We need the rear cover of a small crank box in a walking toy, 200,000 a year. Measure x to the toy's right from the mid-plane, y up, and z rearwards from the crank shaft, which lies at y 5.5.

The shaft's 4.2 mm journals run half in this part. Its gear is 14 mm across, at x −0.4 to 1.2. The front shell meets this one at z 0, with outline x ±14.7, y −13.6 to 22.2, and a neck x ±7 up to y 29. A notch in the neck, x 2.1 to 5.7 from y 23.4 up, runs on through this part, with a 2.6 mm bar across it at y 25.8, z 1.6. Above y 15.7 the front shell's lid steps 1.1 mm in here, 1.45 mm inside the outline. It has 2 mm pegs, 2.8 long, at (±8.4, −10.4) and (±10.6, 12.6), and lugs 4 mm wide and 0.4 proud at x 0 below and x −3 above, with backs at z −4.6. Its forks, x ±5.2 to ±6.6, hold 2.4 mm gear stubs at y −0.5, z −10.9 in 2.5 mm slots that open towards you. Keep the stubs in. A child closes it by hand.

Closing the box has to do three jobs at once: complete the crank's bearing, trap the second gear and lock the shells. I do all three in one ABS moulding with 1.3 mm walls.

The rump is 7.8 mm deep, which leaves 6.5 mm inside, too little for a gear of 7 mm radius. A raised band 9.0 mm deep clears it by 0.7 mm, and a round bulge of 11 mm radius gives more room over the gear itself.

Two fingers, 2.4 mm wide, reach into the forks and end 0.05 mm from the stubs. No separate caps are needed.

For the lock, two loops 6.8 mm wide and 1.2 mm thick lap 6.4 mm over the front shell. Each has a 4.4 mm eye that drops behind a lug, and a ramp under its tip. The peg seats have 0.05 mm of play, because they only locate.

CAD program (CadQuery, mm):

```python
"""Lower shell outer. Sizes named w count to the toy's left, so w = -x."""

import math
import cadquery as cq

WALL = 1.3                  # shells and legs
DRAFT, FINE_DRAFT = 1.0, 0.6
SEAM_WIDTH, SEAM_DEPTH = 0.7, 0.4
RIB_PRESS = 0.2
SLIP = 0.05                 # play of pegs, tabs and shafts in the seats that only locate or key them
PLAY = 0.2                  # play of the cranks' and legs' pivots, on the diameter
GEAR_PLAY = 0.1             # play of the gears' bearings, on the diameter
FLOAT = 0.2
LEAD_IN = 0.3
GRIP = 2.9                  # depth of the peg seats, which have no draft
PEG_D = 2.0
PEG_BOSS_D = 4.4
MODULE = 0.4
CRANK_MODULE = 0.5
PINION_TEETH = 10
WHEEL_TEETH = 44
TRANSFER_TEETH, DRIVER_TEETH, CRANK_TEETH = 46, 24, 26
STUB_D = 2.4
STUB_SHOULDER_W = 5.0


def polar(origin, radius, degrees):
    return origin[0] + radius * math.cos(math.radians(degrees)), origin[1] + radius * math.sin(math.radians(degrees))


def bearing(a, b):
    return math.degrees(math.atan2(b[1] - a[1], b[0] - a[0]))


def apex(a, from_a, b, from_b, side):
    """The point at these distances from a and b: left of the line from a to b for side 1, right of it for -1."""
    base = math.dist(a, b)
    return polar(a, from_a, bearing(a, b) + side * math.degrees(math.acos((from_a**2 + base**2 - from_b**2) / (2 * from_a * base))))


def centres(teeth_a, teeth_b, module=MODULE):
    return module * (teeth_a + teeth_b) / 2


STAGE = centres(PINION_TEETH, WHEEL_TEETH)
CRANK = (29.2, 5.5)
FIRST = (1.0, 3.0)
SECOND = polar(FIRST, STAGE, 26)
TRANSFER = apex(SECOND, centres(PINION_TEETH, TRANSFER_TEETH), CRANK, centres(DRIVER_TEETH, CRANK_TEETH, CRANK_MODULE), -1)
LOWER_HALF, BELLY, RUMP, COLUMN_HALF, HOOK_TOP = 14.7, -13.6, 22.2, 7.0, 29.0
RUMP_OUTLINE = [(-LOWER_HALF, BELLY, 3.8), (LOWER_HALF, BELLY, 3.8), (LOWER_HALF, RUMP, 5), (-LOWER_HALF, RUMP, 5)]
OUTER_BLOCKS = ((RUMP_OUTLINE, 7.8, 3.2), ([(-14.4, -3.6, 2.4), (14.4, -3.6, 2.4), (14.4, 14.8, 2.4), (-14.4, 14.8, 2.4)], 9.0, 2.0))
COLUMN_FROM, COLUMN_DEPTH, COLUMN_SLOPE = 16.0, 9.4, 26
CRANK_BULGE_HALF, CRANK_BULGE_R = 3.8, 11.0
RUMP_PIPS, RUMP_PIP_D, RUMP_PIP_HEIGHT = (-7.0, 7.0), 3.8, 0.5
BELLY_GAP, BELLY_GAP_DEPTH = (3.5, 16, -15, -8), 1.4
CLASPS = ((0, BELLY, -1), (3.0, HOOK_TOP, 1))       # w, the face that each lies on, and the way out of that face
CLASP_WIDTH, CLASP_EYE, CLASP_THICKNESS, CLASP_ROOT, CLASP_CATCH, CLASP_LAP = 6.8, 4.4, 1.2, 4.4, 4.6, 6.4
CLASP_RAMP = (0.6, 1.2)
NOTCH_W = (-5.7, -2.1)
NOTCH_V = 23.4
NOTCH_BAR = (25.8, 1.6, 2.6)
LOWER_PEGS = [((8.4, -10.4), -90), ((-8.4, -10.4), -90), ((10.6, 12.6), 0), ((-10.6, 12.6), 180)]       # place, and the way to the wall
FORK_THICKNESS = 1.4
FORK_HALF = 3.2
JOURNAL_D = 4.2


def rect(x0, x1, y0, y1):
    return [(x0, y0, 0), (x1, y0, 0), (x1, y1, 0), (x0, y1, 0)]


def bar(a, b, width):
    """The corners of a strip from a to b."""
    across = bearing(a, b) + 90
    return [(*polar(end, side * width / 2, across), 0) for end, side in ((a, -1), (b, -1), (b, 1), (a, 1))]


def oblong(centre, size):
    return bar(polar(centre, -size[0] / 2, 0), polar(centre, size[0] / 2, 0), size[1])


def tied(centre, d, towards):
    """The outline of a boss that runs into the wall beside it."""
    corners = bar(polar(centre, -d / 2, towards), polar(centre, d, towards), d)
    return [(x, y, d / 2 * (k in (0, 3))) for k, (x, y, _) in enumerate(corners)]


def profile(shape, inset=0.0):
    """The outline of a circle (x, y, d) or of rounded corners, drawn in by inset."""
    if isinstance(shape, tuple):
        return cq.Workplane("XY").moveTo(shape[0], shape[1]).circle(shape[2] / 2 - inset)
    points = [cq.Vector(x, y) for x, y, _ in shape]
    outline = cq.Workplane("XY")
    for k, (point, (_, _, radius)) in enumerate(zip(points, shape)):
        come, go = (point - points[k - 1]).normalized(), (points[(k + 1) % len(points)] - point).normalized()
        turn = come.getAngle(go)
        inward = cq.Vector(-come.y - go.y, come.x + go.x).normalized()
        corner = point + inward * (inset / math.cos(turn / 2))
        radius = radius and max(radius - inset, min(radius, 0.5))
        tangent, rise = radius * math.tan(turn / 2), radius / math.cos(turn / 2) - radius
        start, middle, end = corner - come * tangent, corner + inward * rise, corner + go * tangent
        outline = outline.lineTo(start.x, start.y) if k else outline.moveTo(start.x, start.y)
        if radius:
            outline = outline.threePointArc((middle.x, middle.y), (end.x, end.y))
    return outline.close()


def pad(shape, base, top, edge=0.0, inset=0.0, draft=DRAFT):
    """An outline drawn from base to top with draft, its far edge rounded."""
    block = profile(shape, inset).extrude(abs(top - base) - inset, taper=draft)
    if edge - inset > 0.15:
        block = block.faces(">Z").edges().fillet(edge - inset)
    if top < base:
        block = block.mirror("XY")
    return block.translate((0, 0, base))


def seat(centre, d, mouth, floor, lead_in=LEAD_IN):
    """The room of a round seat: d at its floor, with a lead-in at its mouth."""
    r = d / 2
    return (
        cq.Workplane("XZ", origin=(*centre, 0))
        .polyline([(0, mouth), (r + lead_in, mouth), (r, mouth + lead_in), (r, floor), (0, floor)])
        .close()
        .revolve(360, (0, 0, 0), (0, 1, 0))
    )


def peg_core(place, depth):
    """The coring of a boss beyond its peg's seat."""
    return pad((*place, PEG_D - 2 * RIB_PRESS), GRIP, depth, draft=FINE_DRAFT)


TRANSFER_Z = CRANK[0] - TRANSFER[0]
FORK_X = STUB_SHOULDER_W + FLOAT


def rod(y, z, d, x0, x1):
    """A cylinder across a shell from x0 to x1."""
    return cq.Workplane("YZ", origin=(x0, 0, 0)).moveTo(y, z).circle(d / 2).extrude(x1 - x0)


def on_face(x, width, face, out, under, over):
    """A rectangle on a shell's top or bottom face, from under it to over it."""
    return rect(x - width / 2, x + width / 2, *sorted((face - out * under, face + out * over)))


def crank_seat():
    """The bore in which the shaft's journals run, half in each shell."""
    return rod(CRANK[1], 0, JOURNAL_D + PLAY, -LOWER_HALF - 1, LOWER_HALF + 1)


def column_notch(inset=0.0):
    return pad(rect(-NOTCH_W[1] - inset - 0.1, -NOTCH_W[0] + inset + 0.1, NOTCH_V - inset - 0.1, HOOK_TOP + 2), COLUMN_DEPTH + 1, -1, draft=FINE_DRAFT)


def outer_skin(inset):
    """The rump with its raised band, the sloping column with its notch, and the bulge over the crank gear."""
    slope = cq.Plane(
        origin=(0, RUMP, COLUMN_DEPTH - inset),
        xDir=(1, 0, 0),
        normal=(0, *polar((0, 0), 1, 90 - COLUMN_SLOPE)),
    )
    column = pad(rect(-COLUMN_HALF, COLUMN_HALF, COLUMN_FROM, HOOK_TOP), 0, COLUMN_DEPTH, inset=inset)
    column = column.cut(cq.Workplane(slope).workplane(offset=-0.2 * inset).rect(60, 60).extrude(30))
    if inset < 0.5:
        column = column.edges("not <Z").fillet(0.9 - inset)
    column = column.cut(column_notch(inset))

    half, r = CRANK_BULGE_HALF - inset, CRANK_BULGE_R - inset
    bulge = (
        cq.Workplane("XY", origin=(0, CRANK[1], 0))
        .polyline([(-half - 0.3, 0), (half + 0.3, 0), (half, r - 0.5), (half - 0.5, r), (0.5 - half, r), (-half, r - 0.5)])
        .close()
        .revolve(180, (0, 0, 0), (1, 0, 0))
    )

    rump, band = [pad(outline, 0, top, edge, inset=inset) for outline, top, edge in OUTER_BLOCKS]
    return rump.union(band).union(column).union(bulge)


def belly_gaps():
    """The open stretches of the seam, on either side of the belly clasp."""
    x0, x1, y0, y1 = BELLY_GAP
    return [pad(rect(*sorted((side * x0, side * x1)), y0, y1), 0, BELLY_GAP_DEPTH, draft=25) for side in (1, -1)]


def clasp_eye(w, face, out, under):
    return pad(on_face(-w, CLASP_EYE, face, out, under, CLASP_THICKNESS + 1), CLASP_ROOT + 0.5, -CLASP_CATCH, draft=FINE_DRAFT)


def clasp(w, face, out):
    """A loop that laps over the inner shell and snaps behind its lug."""
    root = pad(on_face(-w, CLASP_WIDTH, face, out, 0.6, CLASP_THICKNESS), 0, CLASP_ROOT, 0.4, draft=FINE_DRAFT)
    lap = pad(on_face(-w, CLASP_WIDTH, face, out, 0, CLASP_THICKNESS), 0, -CLASP_LAP, draft=FINE_DRAFT)
    rise, run = CLASP_RAMP          # lead-in under the tip
    ramp = (
        cq.Workplane("YZ", origin=(-w - CLASP_WIDTH, 0, 0))
        .polyline([(face, run - CLASP_LAP), (face, -CLASP_LAP), (face + out * rise, -CLASP_LAP)])
        .close()
        .extrude(2 * CLASP_WIDTH)
    )
    return root.union(lap).cut(ramp).cut(clasp_eye(w, face, out, 1))


shell = outer_skin(0)
for y0, y1 in ((BELLY - 1, CRANK[1] - 9), (CRANK[1] + 9, HOOK_TOP + 1)):        # centre seam
    shell = shell.cut(pad(bar((0, y0), (0, y1), SEAM_WIDTH + 0.2), CRANK_BULGE_R, -1, draft=FINE_DRAFT))
shell = shell.union(outer_skin(SEAM_DEPTH))
for x in RUMP_PIPS:
    shell = shell.union(pad((x, CRANK[1], RUMP_PIP_D), OUTER_BLOCKS[1][1] - 0.2, OUTER_BLOCKS[1][1] + RUMP_PIP_HEIGHT, 0.3))
shell = shell.union(rod(*NOTCH_BAR, -NOTCH_W[1] - 0.5, -NOTCH_W[0] + 0.5))
for place in CLASPS:
    shell = shell.union(clasp(*place))
shell = shell.cut(outer_skin(WALL))
for gap in belly_gaps():
    shell = shell.cut(gap)

# bosses for the pegs, and the fingers that shut the transfer gear's forks
ribs = [pad(tied(place, PEG_BOSS_D, towards), CRANK_BULGE_R, 0, draft=FINE_DRAFT) for place, towards in LOWER_PEGS]
for side in (1, -1):
    x = side * (FORK_X + FORK_THICKNESS / 2)
    ribs.append(pad(oblong((x, TRANSFER[1]), (FORK_THICKNESS + 0.2, 2 * FORK_HALF)), CRANK_BULGE_R, 0, draft=FINE_DRAFT))
room = outer_skin(WALL / 2)
for rib in ribs:
    shell = shell.union(rib.intersect(room))
for side in (1, -1):
    x = side * (FORK_X + FORK_THICKNESS / 2)
    shell = shell.union(pad(oblong((x, TRANSFER[1]), (FORK_THICKNESS - 0.05, STUB_D)), 0, (STUB_D + GEAR_PLAY) / 2 - TRANSFER_Z, draft=FINE_DRAFT))
for place, _ in LOWER_PEGS:
    shell = shell.cut(seat(place, PEG_D + SLIP, 0, GRIP)).cut(peg_core(place, OUTER_BLOCKS[0][1] - 2 * WALL))
shell = shell.cut(crank_seat())

result = shell
```
